At one end of an aluminium channel, 10 mm of the open front is left over beside other inserts and has to be closed after the wiring behind it is finished. The channel's opening is 40.5 mm wide between lips 1.1 mm thick. Behind them it is 42 mm wide, and a ledge along each side, its edge 17 mm off centre, lies 19.7 mm behind the front. The part goes in from the channel's end and sees only a finger's push, with no plug near it. An earth stud and its nut stand at the channel's back and must stay clear. 50,000 a year, as cheap as possible.

A small U in ABS V0 does the job from a plain two-plate mould with no undercuts. Its face is 40.2 mm wide, level with the channel's front. Behind the lips the body widens to 41.7 mm, so each lip laps it by 0.6 mm. That is enough here because nothing pulls on it.

Two legs reach back to the ledges and take the finger's push, so the lips carry none of it. They thin from about 1.7 to 1.4 mm with the draft. The middle is hollow behind a 2.4 mm face, which saves plastic. The legs end at the ledges, well short of the stud and nut.

The length is 9.85 mm, so the row of inserts keeps some play for expansion. Corners chamfered by 0.6 mm lead the body in behind the lips.

The model, in OpenSCAD:

```openscad
// Wide filler. A channel that slides behind the housing's lips and stands on its shelves.

$fn = 96;

SIDE = 44.4;
WALL = 1.2;
OPENING = 40.5;
LIP = 1.1;
SHELF_Z = 19.7;
FILLERS = [10, 3, 5];
SEAM = 0.15;
PLAY = 0.15;
SLIDE_PLAY = 0.3;
DRAFT = 0.5;
FACE_W = OPENING - 2 * PLAY;
BODY_W = SIDE - 2 * (WALL + PLAY);
SHOULDER = LIP + SLIDE_PLAY;
PLATE = 2.4;
LEG = 1.7;
LEAD_IN = 0.6;
length = FILLERS[0];

top = (BODY_W - 2 * LEG + 0.3) / 2;
bottom = top - SHELF_Z * tan(DRAFT);
eps = 0.01;

module face() {
    translate([-(length - SEAM) / 2, -FACE_W / 2, 0])
        cube([length - SEAM, FACE_W, SHOULDER]);
}

module body_profile() {
    hull() {
        square([length - SEAM, BODY_W - 2 * LEAD_IN], center = true);
        square([length - SEAM - 2 * LEAD_IN, BODY_W], center = true);
    }
}

module body() {
    hull() {
        translate([0, 0, SHOULDER])
            linear_extrude(eps)
                body_profile();
        translate([0, 0, SHELF_Z - eps])
            linear_extrude(eps)
                offset(delta = -(SHELF_Z - SHOULDER) * tan(DRAFT))
                    body_profile();
    }
}

module hollow() {
    translate([0, 0, PLATE])
        rotate([90, 0, 90])
            linear_extrude(2 * length, center = true)
                offset(r = 0.8) offset(delta = -0.8)
                    polygon([[-bottom, 0], [bottom, 0], [top, SHELF_Z], [-top, SHELF_Z]]);
}

difference() {
    union() {
        face();
        body();
    }
    hollow();
}
```
